The bending axis of a robot's wrist is driven by a toothed belt, 6 mm wide with S4.5M teeth, whose driven pulley has 32 teeth and must turn 1.6 times slower than the motor. This is the pulley on the motor. Measured from the motor's flange, the shaft is 8 mm across and 20 mm long, with a 3 mm key between 10 and 17 mm and an M4 thread in its end; the belt's middle runs at 25.5 mm. Screw heads round the shaft reach out to 7 mm, at 19 mm radius and beyond. The driven pulley guides the belt on the side away from the motor only. Peak torque is 0.7 N m and speed 5,470 rpm, in a closed, dry space. The yearly number is 3,000.

32 / 1.6 gives 20 teeth, and at 4.5 mm pitch the tips lie on 27.8 mm. The belt pull is only 0.7 / 0.0143 = 49 N, so aluminium 6061-T6 is strong enough and adds little inertia at 5,470 rpm.

The belt runs beyond the end of the shaft. The pulley therefore has a 16 mm hub that reaches back to 4 mm from the flange and holds the shaft over 16 mm of its length. A 4 mm floor rests on the shaft's end, where an M4 screw clamps it. The head sinks into an 8 mm recess and stays 1 mm below the front face.

The toothed part is 7 mm wide for the 6 mm belt. Its one flange, 2 mm thick, is on the motor side, so the two pulleys together hold the belt from both sides. With the front open, the grooves are milled in from there up to the flange after turning.

The model, in build123d:

```python
"""B motor pulley: z = 0 in the belt's middle, 25.5 mm from the motor's flange, and z points away from the motor."""

from collections import namedtuple
from math import acos, asin, atan2, cos, degrees, hypot, pi, radians, sin, sqrt, tan
from build123d import *

CUT = Mode.SUBTRACT
X, Y, Z = Vector(1, 0, 0), Vector(0, 1, 0), Vector(0, 0, 1)
PLUG = 9.728  # pipe thread R 1/8, ISO 7-1
PITCH = {3: 0.5, 4: 0.7, 5: 0.8, 6: 1, 8: 1.25, 10: 1.5, 12: 1.75, 16: 2, 20: 2.5, PLUG: 0.907}
CLEAR = {3: 3.4, 4: 4.5, 5: 5.5, 6: 6.6, 8: 9, 10: 11, 12: 13.5, 16: 18}
LEAD_IN = 0.5
SLIP = 0.03  # a spigot is so much under its bore


def polar(r, angle):
    return r * cos(radians(angle)), r * sin(radians(angle))


def facing(at, way):
    """A frame with its z along way."""
    across = Y if abs(way.X) > 0.99 else X
    return Plane(at, x_dir=across - way * across.dot(way), z_dir=way).location


def point(frame, at):
    return (frame * Pos(*at)).position


def direction(frame, way):
    return point(frame, way) - frame.position


def pilot(c):
    """Diameter and depth of the hole that is drilled before a tap or a reamer."""
    if "tap" in c.kind:
        return round(c.d - PITCH[c.d] + 0.001, 1), c.depth + 2 * PITCH[c.d] * (c.kind == "tap")
    return c.d - (0.2 if c.d < 10 else 0.4), c.depth + (c.kind == "blind ream")


def machine(features):
    """Cuts the features out of the part that is being built."""
    tools = []
    for c in features:
        plane = Plane(facing(c.at, c.way))
        if c.kind == "face":
            tools.append(Solid.make_box(*c.d, c.depth, Plane(plane.location * Pos(-c.d[0] / 2, -c.d[1] / 2, -c.depth))))
            continue
        r = c.d / 2
        side = [(r, 0), (r, -c.depth), (0, -c.depth)]
        if c.kind in ("tap", "blind ream"):
            core, floor = pilot(c)[0] / 2, pilot(c)[1]
            side[2:] = [(core, -c.depth), (core, -floor), (0, -floor - core * tan(radians(20)))]
        if c.kind == "fit":
            side[:1] = [(r + LEAD_IN, 0), (r, -LEAD_IN)]
        half = Face(Wire.make_polygon([plane.from_local_coords((u, 0, v)) for u, v in [(0, 0), *side]]))
        tools.append(Solid.revolve(half, 360, Axis(c.at, c.way)))
    if tools:
        add(tools, mode=CUT)


def corners(points, r=0):
    """The corner circles of an anticlockwise polygon; a point may give its own radius."""
    circles = []
    for a, b, c in zip(points[-1:] + points[:-1], points, points[1:] + points[:1]):
        into, out = (Vector(b[:2]) - Vector(a[:2])).normalized(), (Vector(c[:2]) - Vector(b[:2])).normalized()
        radius = b[2] if len(b) > 2 else r
        centre = Vector(b[:2]) + (out - into).normalized() * (radius / sqrt((1 + into.dot(out)) / 2))
        circles.append((centre.X, centre.Y, radius if into.cross(out).Z > 0 else -radius))
    return circles


def oblong(u0, u1, v0, v1, r=0):
    return corners([(u0, v0), (u1, v0), (u1, v1), (u0, v1)], r)


def straights(circles, grow=0):
    """The straights of a band laid anticlockwise round circles (x, y, r); a negative r is a hollow corner."""
    lines = []
    for (x0, y0, r0), (x1, y1, r1) in zip(circles, circles[1:] + circles[:1]):
        out = Vector(polar(1, degrees(atan2(y1 - y0, x1 - x0) - acos((r0 - r1) / hypot(x1 - x0, y1 - y0)))))
        lines.append((Vector(x0, y0) + out * (r0 + grow), Vector(x1, y1) + out * (r1 + grow)))
    return lines


def outline(circles, plane=Plane.XY, grow=0):
    """A sketch of that band, grown all round by grow."""
    lines = straights(circles, grow)
    with BuildSketch(plane) as sketch:
        with BuildLine():
            for (a, b), (c, d) in zip(lines, lines[1:] + lines[:1]):
                Line(a, b)
                if (c - b).length > 1e-6:
                    TangentArc(b, c, tangent=b - a)
        make_face()
    return sketch.sketch


def across(axis, at):
    """The sketch plane square to an axis: (y, z) on x, (x, z) on y, (x, y) on z."""
    return {"x": Plane.YZ.offset(at), "y": Plane.XZ.offset(-at), "z": Plane.XY.offset(at)}[axis]


def slab(circles, axis, start, end, mode=Mode.ADD, grow=0, edge=(0, 0)):
    """Extrudes an outline along an axis; edge rounds its rims at the start and at the end."""
    way = {"x": X, "y": Y, "z": Z}[axis] * (1 if end > start else -1)
    with BuildPart() as feature:
        extrude(outline(circles, across(axis, start), grow), amount=abs(end - start), dir=way)
        for k, r in zip((0, -1), edge):
            if r:
                fillet(feature.faces().sort_by(Axis((0, 0, 0), way))[k].edges(), r)
    add(feature.part, mode=mode)


def turned(profile, frame=Location(), mode=Mode.ADD):
    """Revolves a profile of (diameter, z) about z; a third figure chamfers that corner, or rounds it if negative."""
    with BuildSketch(Plane.XZ) as half:
        with BuildLine():
            Polyline(*[(p[0] / 2, p[1]) for p in profile], close=True)
        make_face()
        for d, z, size in (p for p in profile if len(p) > 2):
            corner = half.vertices().sort_by_distance((d / 2, z))[0]
            if size > 0:
                chamfer(corner, size)
            else:
                fillet(corner, -size)
    revolve(frame * half.sketch, Axis(frame.position, direction(frame, Z)), mode=mode)


def keyway(shaft, z0, z1, mode=CUT):
    """A hub's keyway on +x, or the key itself."""
    width, over = KEYS[shaft]
    slab(oblong(0, shaft / 2 + over - (0 if mode == CUT else 0.2), -width / 2, width / 2), "z", z0, z1, mode)


KEYS = {8: (3, 1.4), 16: (5, 2.3), 19: (6, 2.8)}  # shaft: key width, depth in the hub; all 8 mm shafts take the small servo motors' key
Servo = namedtuple("Servo", "square plate length spigot pcd screw shaft out")
WRIST_SERVO = Servo(40, 8, 104, 30, 46, 4, 8, 20)
BELT_PITCH = 4.5
BELT_OUT = 25.5
B_BELT = (158, 20, 32)
PULLEY_FLOOR = 4
GROOVE_DEPTH, GROOVE_ROOT, GROOVE_TIP, GROOVE_MOUTH, CORD = 1.8, 1.35, 0.45, 3.66, 0.4  # of the pulleys, for round teeth S4.5M; the belt's cords lie CORD above their tips


def tip_d(teeth):
    return teeth * BELT_PITCH / pi - 2 * CORD


PULLEY_HALF = 3.5
PULLEY_HUB = 16
Pulley = namedtuple("Pulley", "teeth profile features key")


def motor_pulley(teeth):
    tip, z0, z1 = tip_d(teeth), 4 - BELT_OUT, WRIST_SERVO.out - BELT_OUT
    return Pulley(teeth, [(8, z0, 0.3), (PULLEY_HUB - SLIP, z0, 0.5), (PULLEY_HUB - SLIP, -PULLEY_HALF - 2), (tip + 4, -PULLEY_HALF - 2), (tip + 4, -PULLEY_HALF), (tip, -PULLEY_HALF), (tip, PULLEY_HALF),
                          (8, PULLEY_HALF), (8, z1 + PULLEY_FLOOR), (CLEAR[4], z1 + PULLEY_FLOOR), (CLEAR[4], z1), (8, z1)], (), (8, z0, z1 - 2))


B_MOTOR_PULLEY = motor_pulley(B_BELT[1])


def groove(teeth, cutter=0):
    """The edges of the groove on +x: tip radius, flank, root, flank and tip radius; with a cutter's radius, its path."""
    r, tip = tip_d(teeth) / 2, GROOVE_TIP + cutter
    half = degrees(asin(GROOVE_MOUTH / 2 / (r - GROOVE_TIP)))
    root = (r - GROOVE_DEPTH + GROOVE_ROOT, 0, cutter - GROOVE_ROOT)
    (a, b), (c, d), _ = straights([(*polar(r - GROOVE_TIP, -half), tip), root, (*polar(r - GROOVE_TIP, half), tip)])
    with BuildLine(mode=Mode.PRIVATE) as line:
        RadiusArc(polar(r + cutter, -half), a, -tip)
        Line(a, b)
        TangentArc(b, c, tangent=b - a)
        Line(c, d)
        RadiusArc(d, polar(r + cutter, half), -tip)
    return line.edges().sort_by(Axis.Y)


pulley = B_MOTOR_PULLEY

form = groove(pulley.teeth)
start, stop = form[0] @ 0, form[-1] @ 1
with BuildSketch() as gap:
    with BuildLine():
        add(form)
        Polyline(stop, stop * 1.1, start * 1.1, start)
    make_face()
with BuildPart() as wheel:
    turned(pulley.profile)
    with BuildSketch(Plane.XY.offset(-PULLEY_HALF)):
        with PolarLocations(0, pulley.teeth):
            add(gap.sketch)
    extrude(amount=2 * PULLEY_HALF, dir=Z, mode=CUT)
    machine(pulley.features)
    if pulley.key:
        keyway(*pulley.key)

result = wheel.part
```
